At the tip of a lifting arm, a rope turns from horizontal to vertical over a sheave. Two of these parts, one on each side, hold the sheave and the rope's dead end inside the arm. Positions are from the sheave's axis.

- The arm is a box, 44 mm wide and 94 mm high inside, with 3 mm walls. It ends 65 mm in front of the axis. Each side wall has four 6.6 mm holes, at 48 mm before and behind and 25 mm above and below, for M6 x 12 screws.
- Sheave: 88 mm across, on a 15 mm pin. With its spacers it is 18.5 mm wide.
- Dead end: an eye 20 mm across on an 8 mm pin, behind the sheave and below its axis.
- A plastic end cap is held by one M4 screw into the front of each part.
- Rope tension: 900 N.
- 120 a year; left and right should be the same piece.

Width inside the arm settles the thickness. The 18.5 mm sheave pack gets a 20 mm gap, and the remaining 24 mm makes two plates of 12. An M6 x 12 screw through the 3 mm wall then ends 3 mm short of the plate's inner face.

The rope pulls on the sheave in two directions at right angles, about 1.27 kN together. Half of that on a 15 x 12 mm hole is 3.5 MPa, so aluminium 6061 is ample.

The plate is 145 x 86 mm, 4 mm clear of the arm above and below. Its front edge is flush with the arm's end, so the M4 thread there can take the cap. The dead end's pin lies 68 mm back and 30 mm down, where the eye clears the sheave by 20 mm and the arm's floor by 7.

A second pin hole above the axis makes the plate symmetric, so it fits either side. It is laser-cut, then reamed, drilled and tapped.

The part in CadQuery (millimetres):

```python
"""Tip cheek."""

import cadquery as cq

OUTER_LENGTH = 1000
PITCH = {3: 0.5, 4: 0.7, 5: 0.8, 6: 1, 8: 1.25, 10: 1.5, 12: 1.75, 16: 2}
SLIP = 0.25
LEAD_IN = 1
OUTER_NOSE = 25
SHEAVE_PITCH = 80
PIN_D = 15
TIP_X = OUTER_LENGTH - SHEAVE_PITCH / 2
TIP_SCREWS = (96, 50)
CHEEK_BACK = 80
CHEEK_H = 86
CHEEK_T = 12
CHEEK_THREAD = 10
ANCHOR_BACK = 68
ANCHOR_DROP = 30
ANCHOR_PIN = 8


def tapped(body, face, origin, d, depth):
    """A blind thread, with the tap drill's run-out below it."""
    core = d - PITCH[d]
    body = body.faces(face).workplane(origin=origin).hole(d, depth)
    return body.faces(face).workplane(origin=origin).hole(core, depth + 3 * PITCH[d])


def reamed(body, points, d):
    """Holes for pins, with their lead-in, from the underside of a plate."""
    return (
        body.faces("<Z")
        .workplane(origin=(0, 0, 0))
        .pushPoints(points)
        .cskHole(d, d + LEAD_IN, 90)
    )


LINK_END = OUTER_LENGTH + OUTER_NOSE
CHEEK_FRONT = LINK_END - TIP_X
ANCHOR_HOLES = [(-ANCHOR_BACK, s * ANCHOR_DROP) for s in (-1, 1)]  # two, so that one cheek serves both sides

cheek = (
    cq.Workplane("XY", origin=(-CHEEK_BACK, 0, 0))
    .box(CHEEK_BACK + CHEEK_FRONT, CHEEK_H, CHEEK_T, centered=(False, True, False))
    .edges("|Z")
    .fillet(6)
)
cheek = reamed(cheek, [(0, 0)], PIN_D)
cheek = reamed(cheek, ANCHOR_HOLES, ANCHOR_PIN + SLIP)
cheek = cheek.faces(">Z").workplane(origin=(0, 0, 0)).rarray(*TIP_SCREWS, 2, 2).hole(6)
cheek = tapped(cheek, ">X", (CHEEK_FRONT, 0, CHEEK_T / 2), 4, CHEEK_THREAD)

result = cheek
```
